- Cover of a spindle counter: keeps oil and coolant out, guides the shaft's front end and shows the figures.
- Datum: spindle axis; z 0 is the housing's back, display toward −y.
- Base: PA6, plan 33 wide, round end R16.5, flat end y −30.5, corners cut 3.6. Its edge ends at z 3; a tongue 0.9 further in rises to z 5. Joined for life.
- Shaft: flange 22.5 across, top at z 21.3, then a 20 mm collar with a 1.5 mm O-ring on a 17.7 groove, z 22.2 to 24.2. Up to 200 rpm.
- Clear window: lens 22 × 6, flange 23.2 × 7.2 × 0.8 with bevelled back edges; centred at y −28.3, z 18.5, facing 20° up from −y.
- Figure wheels: 14.8 across, axis y −19.6, z 15.3.
- Two plates to hold down: tops z 18, x ±13 to ±14.3, at y −17; the one at −x also at y 0.
- Keep below z 27.5 for a screw in the collar.
- 70 °C; 50,000 yearly.

I mould the case in PA6 with an even 1.5 mm wall and drafted sides, shot round the window, which closes this joint without a separate seal. The nylon fills in behind the window's bevels and laps over its flange in front. The opening flares at 45° for a clear view.

At the rim, the inner wall steps in to overlap the base's tongue by 0.25 mm over 1 mm of depth. That is the material an ultrasonic weld melts, and 0.6 mm stays free above the tongue for flash.

The front bearing is bored 20.2 for the 20 mm collar. Its face at z 21.45 leaves the shaft 0.15 mm of end play. Over the groove the gap is 1.25 mm, which squeezes the 1.5 mm O-ring by about 16%; a tapered mouth, 20.9 wide, lets the ring in uncut.

Three ribs reach down to the plates. Their pointed tips overlap the plates by 0.3 mm and crush as the weld sinks, so tolerances in height don't leave the plates loose.

CAD program (CadQuery, mm):

```python
"""Case."""

import cadquery as cq
from math import cos, radians, sin, tan

half_width, nose, corner = 16.5, 30.5, 3.6
base_h, knee_h, shoulder_h, top_h, ring_h = 3, 14, 24.6, 26, 26.3
side_draft, lean, slope = 1, 3, 20  # of the sides, the lower front and the display face
top_bevel, top_corner, edge_r, ring_d = 2, 2.4, 0.6, 24.5
panel, label, label_y = (25, 7.4, 0.1), (10, 6, 0.3), -18.7  # shallow fields in the top: width, length, depth
window_w, window_h, window_z, window_sink, lens_rise = 22, 6, 18.5, 0.6, 0.5
wall = 1.5
deck_h = 5
window_lap, window_flange, window_key = 0.6, 0.8, 0.4
rib_y = -17
rib_t = 0.9
inner_r = 0.5
play = 0.2
shaft_float = 0.15
slack = 0.1
skirt, weld_bite, weld_depth, flash_room, crush = 0.8, 0.25, 1, 0.6, 0.3
tongue = skirt + slack
collar_d = 20
flange_d = 22.5
small_chamfer = 0.2
flange_top = 21.3
seal_lead, seal_lead_angle = 1.1, 18  # the case's bore opens wider than the O-ring
plate_x = 13
plate_t = 1.3
plate_top = 18
rib_x = plate_x + plate_t
ribs = [(-rib_x, 0), (-rib_x, rib_y), (rib_x, rib_y)]  # x and y: two over the plate at -x, one over the plate at +x


def display_y(z):
    return (z - knee_h) * tan(radians(slope)) + (knee_h - base_h) * tan(radians(lean)) - nose


window_plane = cq.Plane((0, display_y(window_z), window_z), (1, 0, 0), (0, -cos(radians(slope)), sin(radians(slope))))


def level(z):
    return cq.Workplane("XY", origin=(0, 0, z))


def outline(z, inset=0):
    """The housing's plan: one round end and two cut corners."""
    r, front, cut = half_width - inset, inset - nose, corner - 0.6 * inset
    return (
        level(z)
        .polyline([(-r, 0), (-r, front + cut), (cut - r, front), (r - cut, front), (r, front + cut), (r, 0)])
        .threePointArc((0, r), (-r, 0))
        .close()
        .val()
    )


def case_body(t, radius):
    """The case's outside, or the room that lies t inside it. Rows: height, half width, front, corner."""
    knee, shoulder, cut = knee_h - t / 5, shoulder_h - t / 2, corner - 0.6 * t
    side = lambda z: half_width - t - (z - base_h) * tan(radians(side_draft))
    front = lambda z: display_y(z) + t / cos(radians(slope))
    rows = [(base_h, side(base_h), t - nose, cut), (knee, side(knee), front(knee), cut), (shoulder, side(shoulder), front(shoulder), cut),
            (top_h - t, side(shoulder) - top_bevel + t / 2, front(shoulder) + top_bevel - t / 3, top_corner)]
    profile = [(0, base_h), *[(r, z) for z, r, _, _ in rows if z != knee], (0, top_h - t), (0, base_h)]
    section = cq.Workplane("XZ").placeSketch(cq.Sketch().polygon(profile))
    half = section.revolve(90, (0, 0), (0, 1)).union(section.extrude(nose + 1))
    points = [cq.Vector(r - c, y, z) for z, r, y, c in rows]
    for low, high in zip(points, points[1:]):
        for along in (cq.Vector(1, 0, 0), cq.Vector(1, 1, 0)):  # the front, and its cut corner
            outside = cq.Plane(low, along, along.cross(high - low))
            half = half.cut(cq.Workplane(outside).rect(4 * nose, 4 * nose).extrude(nose))
    return (
        half.union(half.mirror("YZ"))
        .edges()
        .filter(lambda e: e.Center().z > base_h + 1 and abs(e.Center().y) > 1)
        .fillet(radius)
    )


def make_window():
    # flange; the case flows behind its two bevels and holds it both ways
    flange = (
        level(-wall)
        .rect(window_w + 2 * window_lap, window_h + 2 * window_lap)
        .extrude(window_flange)
        .faces("<Z")
        .edges("|X")
        .chamfer(window_key)
    )
    # magnifying lens
    y = window_h / 2
    lens = (
        cq.Workplane("YZ")
        .polyline([(-y, -window_sink), (-y, -wall), (y, -wall), (y, -window_sink)])
        .threePointArc((0, lens_rise - window_sink), (-y, -window_sink))
        .close()
        .extrude(window_w / 2, both=True)
    )
    return flange.union(lens)


bearing_r, bearing_z, land_z = (collar_d + play) / 2, flange_top + shaft_float, deck_h - weld_depth
case = case_body(0, edge_r).cut(case_body(wall, inner_r))

# shear joint: flash trap, lead-in, ramp and weld land
joint = [(base_h, skirt - small_chamfer), (base_h + small_chamfer, skirt), (land_z - weld_bite - slack, skirt),
         (land_z, tongue + weld_bite), (deck_h + flash_room, tongue + weld_bite)]
case = case.cut(cq.Workplane(obj=cq.Solid.makeLoft([outline(z, inset) for z, inset in joint], True)))

case = case.union(level(top_h).circle(ring_d / 2).extrude(ring_h - top_h, taper=30))
for width, length, depth in (panel, label):
    case = case.cut(cq.Workplane("XY", origin=(0, label_y, top_h)).box(width, length, 2 * depth))

# front bearing
boss_h = top_h - wall - bearing_z
case = (
    case.union(
        level(bearing_z)
        .circle(flange_d / 2)
        .workplane(offset=boss_h)
        .circle(flange_d / 2 + boss_h * tan(radians(1)))
        .loft()
    )
    .cut(level(bearing_z).circle(bearing_r).extrude(ring_h))
    .cut(
        level(bearing_z)
        .circle(bearing_r + seal_lead * tan(radians(seal_lead_angle)))
        .extrude(seal_lead, taper=seal_lead_angle)
    )
)
case = case.faces(">Z").edges(cq.selectors.RadiusNthSelector(0)).chamfer(small_chamfer)

# ribs hold the side plates down
rib_h = shoulder_h - plate_top - crush
rib_draft = 2 * rib_h * tan(radians(0.5))
for x, y in ribs:
    rib = (
        cq.Workplane("XY", origin=(x, y, plate_top + crush))
        .rect(2 * rib_t, rib_t)
        .workplane(offset=rib_h)
        .rect(2 * rib_t + rib_draft, rib_t + rib_draft)
        .loft()
    )
    # their tips crush on the plates as the weld sinks
    tip = (
        cq.Workplane("YZ", origin=(x, 0, 0))
        .polyline([(y, plate_top - crush), (y + crush, plate_top + crush), (y - crush, plate_top + crush)])
        .close()
        .extrude(rib_t, both=True)
    )
    case = case.union(rib).union(tip)

opening = (
    cq.Workplane(window_plane)
    .workplane(offset=-window_sink)
    .rect(window_w, window_h)
    .workplane(offset=wall)
    .rect(window_w + 2 * wall, window_h + 2 * wall)
    .loft()
)
window = cq.Workplane(obj=make_window().val().moved(cq.Location(window_plane)))
case = case.cut(opening).cut(window)

result = case
```
